A wire machine's cutter is drawn off forward for service and must return to its drive shaft's axis. A ring between the machine's plate and the cutter's base does this. Distances count from the face where the two meet.

- Plate, behind: 24.00 mm bore; a bearing begins 5 mm in.
- Cutter base, in front: 24.00 mm bore with a 0.4 mm chamfer; a bearing begins 3 mm in.
- Plate and base must meet flat.
- A 17 mm shaft turns inside the ring.
- The shaft's coupling has 0.06 mm of play; the cutter's centring should have less.
- The cutter comes off by hand, and the ring stays in the plate.
- Side load: if only the nearer screw held the cutter against a stall, 20.4 N m / 0.0406 m = 502 N.
- 500 a year.

The ring needs two fits on one axis: tight in the plate, free in the cutter. I turn both in one chucking, so that they are concentric.

The rear part is 24.03 mm across and is pressed into the plate. The nose is 23.98 mm, which leaves 0.02 mm of play, a third of the coupling's, and still lets the cutter slide off by hand. Between them a relief of 23.6 mm, 1.1 mm long, separates the two fits at the joint. There is no flange, because it would hold the cutter off the plate.

The ring reaches 4.5 mm into the plate and 2.7 mm into the base, so it stops 0.5 and 0.3 mm short of the bearings. Its 20 mm bore leaves 1.5 mm round the shaft.

About 1.9 mm of the nose touches the base's bore. The worst side load gives 502 / (24 × 1.9) = 11 MPa there, which is little for C45. The ring is blackened against rust.

The part in OpenSCAD (millimetres):

```openscad
// Pilot ring. z runs forward from the face where plate and base meet. It is pressed into the mechanism plate, and the cutter base slips over its nose.

$fn = 96;

PILOT_D = 24;  // centres the cutter on the drive shaft
PILOT_BORE = 20;
PILOT_ENDS = [-4.5, 2.7];
RELIEF = [1.1, 0.2];  // grooves at shoulders: width, depth
LEAD_IN = 0.4;  // chamfers at seats

press_r = (PILOT_D + 0.03) / 2;
groove_r = PILOT_D / 2 - RELIEF[1];
nose_r = (PILOT_D - 0.02) / 2;

// Half the section, as [radius, z]
rotate_extrude()
    polygon([
        [PILOT_BORE / 2, PILOT_ENDS[0]],
        [press_r - LEAD_IN, PILOT_ENDS[0]],
        [press_r, PILOT_ENDS[0] + LEAD_IN],
        [press_r, -RELIEF[0]],
        [groove_r, -RELIEF[0]],
        [groove_r, 0],
        [nose_r, 0],
        [nose_r, PILOT_ENDS[1] - LEAD_IN],
        [nose_r - LEAD_IN, PILOT_ENDS[1]],
        [PILOT_BORE / 2, PILOT_ENDS[1]]
    ]);
```
